The left side wall of a quadcopter's nose, which protects and carries the FPV camera. Points are (y, z): y to the tail from the arm pivots, z up from the underside of the floor plate.
- Floor plate: top at z = 2.5, with a slot 2.6 × 6.1 mm at y = −44.5. Roof plate: underside at z = 41.5, with the same slot at y = −34. Both are 2.5 mm thick. In front the floor ends at y = −52.5 and the roof at y = −46.3; ahead of these edges the wall may pass their levels.
- A clamping bar, 6 mm wide, pulls the wall down on the floor. Its underside is at z = 6.3, centred on y = −39.5.
- Crossbars to the other wall at (−85.3, 4.8) and (−62, 35.3), M3 screws from outside.
- A soft camera insert fills an opening within y −88.6 to −64.6 and z 18.2 to 34.
- A nose cover has a conical key, 4 mm wide and 1.2 mm high, at (−51.9, 39.2) on the inner face.
- A 50 N knock on the chin must not break it.
- 300 a year.

The slots are cut for a 2.5 mm wall, and all the features lie in one plane, so I mill it from 2.5 mm 3K carbon fibre laminate.

Tabs 6 mm long and 2.3 mm high enter both plates with 0.1 mm of play and stay below the far faces. Beside each tab a rounded relief is cut into the edge, so that the shoulders, not the corner radii, meet the plates.

A toe runs back along the floor, 3.8 mm high, and the bar presses on it. The knock bends the wall there, so a gusset thickens the toe over the tab's relief. The estimate is 22 MPa at 50 N, still to be tested.

The crossbar screws sit in 6.8 mm seats, 0.5 mm deep. A conical dimple inside takes the cover's key. The outer rim has a 0.7 mm bevel. Three slots of 3.2 mm lighten the middle, and a shallow line is engraved below them.

The part in CadQuery (millimetres):

```python
"""Left cheek, drawn flat: X is y of the brief, Y is its z, and Z runs outward from the inner face."""

from math import cos, radians, sin, tan
import cadquery as cq


def turned(point, angle):
    """A point of the plane, turned about the origin."""
    x, y = point[:2]
    return x * cos(radians(angle)) - y * sin(radians(angle)), x * sin(radians(angle)) + y * cos(radians(angle))


PLATE_T = 2.5
ARM_T = 5
SHIM_T = 0.5
EDGE = 0.3  # chamfer round the camera opening and the slots, on the outer face
M3_CLEAR = 3.2
BAY = 25
DECK_Z = PLATE_T + BAY
HUB_Z = DECK_Z + PLATE_T
FRONT_Z = HUB_Z + SHIM_T
REAR_Z = FRONT_Z + ARM_T + SHIM_T
TOP_Z = REAR_Z + ARM_T + SHIM_T
NOSE_Y = -52.5
CHIN_BAR, BROW_BAR = (-85.3, 4.8), (-62, 35.3)
BEAK_FRONT, BEAK_SLOPE, BEAK_L = (-87.5, 36.7), 10.5, 41
TOP_TAB, FOOT_TAB, TAB_L, TAB_H = -34, -44.5, 6, 2.3
CHEEK_BEVEL, CHEEK_TIP_R = 0.7, 0.8
RELIEF, CHEEK_R = (3.2, 1.4), 0.9  # cutter relief beside the tabs, and inside radius
TOE_Z = 6.3
CHEEK_TOE = [(-51.2, 10.3, 1.5), (-46, 9.3, 3), (-43.3, TOE_Z, 1), (-35.5, TOE_Z, 1), (-35.5, PLATE_T, CHEEK_TIP_R)]
CHEEK_CHIN = [(NOSE_Y - 1.2, 0.4, 0.8), (-88, 0.4, 3), (-97, 13, 2)]
GILL_W, GILL_ANGLE = 3.2, 46.5
GILLS = [((-69, 18.3), 19.5), ((-62.3, 18), 24.5), ((-55.4, 17.8), 25)]  # lower end, length
CHEEK_LINE, LINE_W, LINE_DEPTH = [(-88.7, 16.8), (-83.5, 10.4), (-76.5, 10.4), (-73.8, 13.3), (-53, 13.3), (-48.5, 17.7)], 1, 0.5
HEAD_SEAT_D, HEAD_SEAT_DEPTH = 6.8, 0.5
EYE = [(-88.6, 20.5, 2), (-86, 18.2, 2), (-83.2, 19.2, 1.5), (-82.6, 22.3, 1), (-77.2, 23.2, 2), (-72.2, 29.2, 1.5), (-66.5, 27, 2),
       (-64.6, 29.6, 2), (-67.4, 34, 2), (-84.4, 31.5, 1.5)]
KEY_AT = (35.5, -4)
KEY_D = 4


def rounded(corners, z=0):
    """An open path at height z, with a radius at each corner."""
    points = [cq.Vector(x, y, 0) for x, y, _ in corners]
    path = cq.Workplane("XY", origin=(0, 0, z))
    for i, (corner, (_, _, r)) in enumerate(zip(points, corners)):
        back = (points[i - 1] - corner).normalized()
        ahead = (points[(i + 1) % len(points)] - corner).normalized()
        half = back.getAngle(ahead) / 2
        start = corner + back * (r / tan(half))
        path = path.lineTo(start.x, start.y) if i else path.moveTo(start.x, start.y)
        if r:
            middle = corner + (back + ahead).normalized() * (r / sin(half) - r)
            end = corner + ahead * (r / tan(half))
            path = path.threePointArc((middle.x, middle.y), (end.x, end.y))
    return path


def outline(corners):
    """A polygon with a radius at each corner."""
    return rounded(corners).close()


def on_beak(way, height):
    """(y, z) of a point given along and over the beak's slope."""
    y, z = turned((way, height), BEAK_SLOPE)
    return BEAK_FRONT[0] + y, BEAK_FRONT[1] + z


def tab(y, z, way):
    """Corners of a cheek's tab on the edge at height z, from front to rear, with a relief on each side."""
    half = [(RELIEF[0], z, 1), (0, z - way * RELIEF[1], CHEEK_R), (0, z + way * TAB_H, CHEEK_TIP_R)]
    return [(y - TAB_L / 2 - d, h, r) for d, h, r in half] + [(y + TAB_L / 2 + d, h, r) for d, h, r in reversed(half)]


def cheek_line():
    bends = [(*point, 3) for point in CHEEK_LINE[1:-1]]
    return rounded([(*CHEEK_LINE[0], 0), *bends, (*CHEEK_LINE[-1], 0)], PLATE_T)


brow = on_beak(BEAK_L, 0)
corners = [(*BEAK_FRONT, 1.5), (*brow, 1), (brow[0], TOP_Z, CHEEK_R), *tab(TOP_TAB, TOP_Z, 1)[:4], (TOP_TAB + TAB_L / 2, 37, 3), *CHEEK_TOE,
           *reversed(tab(FOOT_TAB, PLATE_T, -1)), (NOSE_Y - 1.2, PLATE_T, CHEEK_R), *CHEEK_CHIN]
cheek = outline(corners).extrude(PLATE_T).faces(">Z").edges().chamfer(CHEEK_BEVEL)

cheek = cheek.cut(outline(EYE).extrude(PLATE_T))
for foot, length in GILLS:
    x, y = turned((length / 2, 0), GILL_ANGLE)
    gill = cq.Workplane("XY").center(foot[0] + x, foot[1] + y).slot2D(length + GILL_W, GILL_W, GILL_ANGLE).extrude(PLATE_T)
    cheek = cheek.cut(gill)
rims = [e for window in cheek.faces(">Z").val().innerWires() for e in window.Edges()]
cheek = cheek.newObject(rims).chamfer(EDGE)

cheek = cheek.cut(cheek_line().offset2D(LINE_W / 2).extrude(-LINE_DEPTH))
cheek = (
    cheek.faces(">Z")
    .workplane(origin=(0, 0, 0))
    .pushPoints([CHIN_BAR, BROW_BAR])
    .cboreHole(M3_CLEAR, HEAD_SEAT_D, HEAD_SEAT_DEPTH)
)
cheek = cheek.cut(cq.Workplane(obj=cq.Solid.makeCone(KEY_D / 2, 0, KEY_D / 2, pnt=cq.Vector(*on_beak(*KEY_AT), 0))))

result = cheek
```
